A loaded rack is carried in one gloved hand by two folding handles that meet grip to grip when raised. This is one of them; we need 1,200 a year.

Work from the pivot axis and the middle of the handle's width. The handle turns on two 3 mm pins on that axis. Each pin crosses a lane from 38 to 50 mm either side of the middle. Folded, the handle lies over a floor 5.5 mm below the axis, and nothing may rise more than 4.5 mm above the axis, because another rack stands there. Blocks between the lanes reach 37 mm out from the axis; bosses begin at 64 mm. The other handle's axis is parallel, 38 mm behind.

Normally each handle takes 75 N, but one alone must survive 150 N, centred up to 12 mm to one side. Cleanroom use, washing at 50 °C.

There are 10 mm between floor and ceiling, so the handle is 8 mm thick and the pair makes a grip 16 mm wide at the top. It is a U milled from 6061-T6 plate, cross-drilled and anodised.

The legs are 10 mm wide in 12 mm lanes, 98 mm over the outside. The grip's outer edge is 59 mm from the axis, 5 mm short of the bosses. Its inner edge has four finger scallops at 20 mm pitch with R9 hollows, wide enough for a stiff cutter.

At the scallops the grip is 9 mm deep. With 150 N on one handle, 12 mm off its middle, one leg carries 150 × 56/88 = 95 N. An inner scallop then sees at most 95 × 34 = 3,230 N·mm on 108 mm³, about 30 MPa.

The heels are rounded to R4 about the axis, so they turn 1.5 mm clear of the floor. The eyes are 3.2 mm, free on the pins. Grip edges are rounded to R1 for the glove.

The model, in build123d:

```python
"""Handle."""

from math import asin, cos, degrees, radians, tan
from build123d import *

EYE_D = 3.2
HANDLE_W, HANDLE_T, REACH, LEG_W, GRIP_W = 98, 8, 59, 10, 9
HANDLE_CORNER_R, HANDLE_EDGE_R = 10, 1
FINGER_PITCH, CREST_R, CREST_BEVEL, CREST_ANGLE = 20, 4, 4, 30
FINGER_R = HANDLE_W / 2 - LEG_W - 1.5 * FINGER_PITCH
WAVE = degrees(asin(FINGER_PITCH / 2 / (FINGER_R + CREST_R)))
CREST_Y = REACH - GRIP_W - (FINGER_R + CREST_R) * (1 - cos(radians(WAVE)))


def handle_outline():
    """A U with four finger scallops; the pivots lie on the x axis."""
    outer, inner, heel = HANDLE_W / 2, HANDLE_W / 2 - LEG_W, -HANDLE_T / 2
    corner, finger, crest = (FINGER_R, 90 + WAVE), (FINGER_R, 2 * WAVE), (CREST_R, -2 * WAVE)
    with BuildSketch() as outline:
        with BuildLine():
            Polyline((-inner, heel), (-outer, heel), (-outer, REACH), (outer, REACH), (outer, heel), (inner, heel))
            last = Line((inner, heel), (inner, REACH - GRIP_W - FINGER_R))
            for radius, sweep_angle in (corner, crest, finger, crest, finger, crest, corner):
                last = JernArc(last @ 1, last % 1, radius, sweep_angle)
            Line(last @ 1, (-inner, heel))
        make_face()
        fillet(outline.vertices().group_by(Axis.Y)[-1], HANDLE_CORNER_R)
    return outline.sketch


top = HANDLE_T / 2
with BuildPart() as handle:
    extrude(handle_outline(), amount=top, both=True)
    levels = handle.edges().group_by(Axis.Z)
    fillet((levels[0] + levels[-1]).filter_by_position(Axis.Y, 0, REACH), HANDLE_EDGE_R)
    # Heels, round about the pivots
    with BuildSketch(Plane.YZ):
        SlotCenterPoint((REACH, 0), (0, 0), HANDLE_T)
    extrude(amount=HANDLE_W, both=True, mode=Mode.INTERSECT)
    # The three crests are bevelled on both faces
    with BuildSketch(Plane.YZ):
        Polygon((CREST_Y, top), (CREST_Y, top - CREST_BEVEL * tan(radians(CREST_ANGLE))), (CREST_Y + CREST_BEVEL, top), align=None)
        mirror(about=Plane.XZ)
    extrude(amount=1.5 * FINGER_PITCH, both=True, mode=Mode.SUBTRACT)
    Cylinder(EYE_D / 2, HANDLE_W, rotation=(0, 90, 0), mode=Mode.SUBTRACT)

result = handle.part
```
